Over-temperature probes enter the side of a round furnace heater, and their leads then run lengthwise along its jacket. Please design the guide that keeps one lead in place beside its probe. The lead is up to 6 mm thick and is threaded through from the end, so it can be replaced.

The jacket is stainless, 400 mm outside, and reaches 370 °C. The guide is welded to it, centred 8° round from the probe's centre, which is 28 mm along the surface. The probe's mounting plate takes up 12 mm of that. Nothing limits the guide on its other side or along the jacket. The only load is a pull by hand on the lead. Zinc, copper and paint are not allowed. Each heater has four, so 600 a year.

A hat section welded by its two feet makes a tunnel with no loose parts. I use 1.5 mm stainless 304, which matches the jacket and needs no coating. It is laser-cut and folded.

The tunnel is 11.5 mm wide and about 8 mm high above the jacket, so a 6 mm lead slides through easily. At 60 mm long it keeps the lead in line with the heater.

Over the feet it is 30 mm wide. Half of that, 15 mm, fits in the 16 mm between its centreline and the probe's plate. The feet are left flat: on a 200 mm radius their outer edges stand only about 0.4 mm off the jacket, which a weld bridges, so no curved tool is needed. The foot beside the probe's plate is welded at its two ends only, as the 1 mm between them has no room for a bead.

The model, in build123d:

```python
"""Probe saddle."""

from build123d import *

THIN = 1.5
SADDLE_L = 60
SADDLE_W = 13
SADDLE_H = 9
SADDLE_SPAN = 30


def mirrored(half):
    return [(-x, z) for x, z in reversed(half)] + half


SADDLE_LINE = mirrored([(SADDLE_W / 2, SADDLE_H), (SADDLE_W / 2, THIN / 2), (SADDLE_SPAN / 2, THIN / 2)])


def folded(line, sheet, bend):
    """The section of a folded sheet, from its middle line and inside radius."""
    with BuildSketch() as section:
        with BuildLine():
            FilletPolyline(*line, radius=bend + sheet / 2)
        trace(line_width=sheet)
    return section.sketch


section = folded(SADDLE_LINE, THIN, THIN)
with BuildPart() as saddle:
    with BuildSketch(Plane.XZ):
        add(section)
    extrude(amount=SADDLE_L / 2, both=True)

result = saddle.part
```
